We need the base of a short neck post that carries a robot's 1.5 kg head.

It lies on top of a 30 mm square steel shoulder bar. A steel tube, 30 mm outside and 22 mm inside, stands on its middle. Two M8 screws come down 36 mm to either side of the middle, through this part and the bar, into the column below. They hold the whole shoulder frame, so each pulls with up to 6.6 kN when a guest leans on the robot's tray; their heads are 13 mm across and bear on this part. Inside the bar, sleeves of 11.9 mm outside diameter support it under the screws.

Head cables come up through the middle in a grommet for a 16 mm hole, with a 19 mm rim.

120 a year, indoors.

One plate can be both the neck's foot and the washer for the shoulder screws, which saves a second set of fixings. It is laser cut from 6 mm S235, welded to the neck tube and powder coated with it.

At 100 x 40 mm it leaves 14 mm beyond each screw's centre and room for a weld all round the 30 mm tube. The screw heads stay 14.5 mm clear of the tube, enough for the weld and a key.

The screw holes are 9 mm. Each head then bears on 69 mm2, and 6.6 kN presses with 96 MPa, well under the steel's yield. The sleeves below take the force on, so the plate is squeezed and hardly bent.

The middle hole is 16 mm, smaller than the tube's bore, so that the grommet's 19 mm rim lies inside the tube on solid plate.

The model, in CadQuery:

```python
"""Neck foot."""

import cadquery as cq

CLEAR = {3: 3.4, 4: 4.5, 5: 5.5, 6: 6.6, 8: 9}
BAR_BOLT_X = 36
NECK_FOOT = (100, 40, 6)
ARM_WAY_D = 16


def sides(x, y):
    return [(x, y), (-x, y)]


def flange(width, length, thickness, *holes):
    """A plate with round corners; holes are (places, diameter)."""
    plate = (
        cq.Workplane("XY")
        .box(width, length, thickness, centered=(True, True, False))
        .edges("|Z")
        .fillet(6)
    )
    for spots, d in holes:
        plate = plate.cut(
            cq.Workplane("XY").pushPoints(spots).circle(d / 2).extrude(thickness)
        )
    return plate


result = flange(*NECK_FOOT, (sides(BAR_BOLT_X, 0), CLEAR[8]), ([(0, 0)], ARM_WAY_D))
```
